A NEMA 23 motor hangs its pulley downward and drives a belt that runs forward to the main shaft. This bracket holds the motor on the base plate and lets the belt be fitted and tensioned: allow at least 7 mm of travel each way.

Datum: motor axis at mid-travel, plate top.
- Motor face at 61 mm; pilot 38.1 mm; four M4 at (±23.6,±23.6)
- Base threads: M5 at (±60,±18)
- Pulley 28 mm across, from 32 to 48 mm high, its hub up to 57 mm
- A fixed wall 46.2 mm to the right, with 4 mm free beneath it

The belt pulls forward with about 115 N at worst. The tension screws must be reached from above with the motor in place. We need 200 a year.

The pulley must sit under the motor with the belt leaving forward, so I fold a hat: a top for the motor, two legs beside the pulley, two feet outside. Front and back stay open for the belt. The belt's pull lies in the plane of the legs, where sheet is stiffest, so 3.04 mm S235 needs no gussets.

It is laser-cut and bent, then zinc-plated. The legs' outer faces stand 43.5 mm from the axis, clear of the wall at 46.2, and the flat right foot passes beneath it. The top's underside is at 58 mm, 1 mm over the pulley's hub.

Each foot has two slots, 21 x 5.5 mm, running front to back. They give 7.75 mm of travel each way. The screws stand 60 mm out, beside the 57 mm square motor, so a key reaches them from above. A 38.4 mm hole takes the pilot and centres the motor.

CAD program (CadQuery, mm):

```python
"""Motor bracket."""

import cadquery as cq

PLATE = 3.04
CLEAR = {3: 3.4, 4: 4.5, 5: 5.5, 6: 6.6, 8: 9}


def grid(xs, ys):
    return [(x, y) for y in ys for x in xs]


def both(v):
    return -v, v


CHASSIS_TOP = 29
MOTOR_Z = 90
MOTOR_PILOT = 38.1
MOTOR_BOLTS = grid(both(23.57), both(23.57))
BRACKET_BOLTS, BRACKET_SLOT = grid(both(60), both(18)), 21

HAT_TOP = MOTOR_Z - CHASSIS_TOP - PLATE / 2
HAT_R = 4
INNER_X, OUTER_X = 42 - PLATE / 2, 42 + PLATE / 2
INNER_Z, OUTER_Z = HAT_TOP - PLATE / 2, HAT_TOP + PLATE / 2
HAT_OUTLINE = [
    (-70, 0), (-INNER_X, 0), (-INNER_X, INNER_Z), (INNER_X, INNER_Z), (INNER_X, 0), (70, 0),
    (70, PLATE), (OUTER_X, PLATE), (OUTER_X, OUTER_Z), (-OUTER_X, OUTER_Z), (-OUTER_X, PLATE), (-70, PLATE),
]


def at_bend(edge):
    return abs(edge.Center().x) < 50


p = cq.Workplane("XZ").polyline(HAT_OUTLINE).close().extrude(32, both=True)

# square bends: inside radius, then outside radius
p = p.edges("|Y and (not (<Z or >Z))").filter(at_bend).fillet(HAT_R)
p = p.edges("|Y and (<Z or >Z)").filter(at_bend).fillet(HAT_R + PLATE)

# motor pilot and bolts
p = (
    p.copyWorkplane(cq.Workplane("XY", origin=(0, 0, HAT_TOP - PLATE)))
    .circle((MOTOR_PILOT + 0.3) / 2)
    .pushPoints(MOTOR_BOLTS)
    .circle(CLEAR[4] / 2)
    .cutBlind(2 * PLATE)
)

p = (
    p.copyWorkplane(cq.Workplane("XY"))
    .pushPoints(BRACKET_BOLTS)
    .slot2D(BRACKET_SLOT, CLEAR[5], 90)  # belt tension
    .cutBlind(PLATE)
)

result = p
```
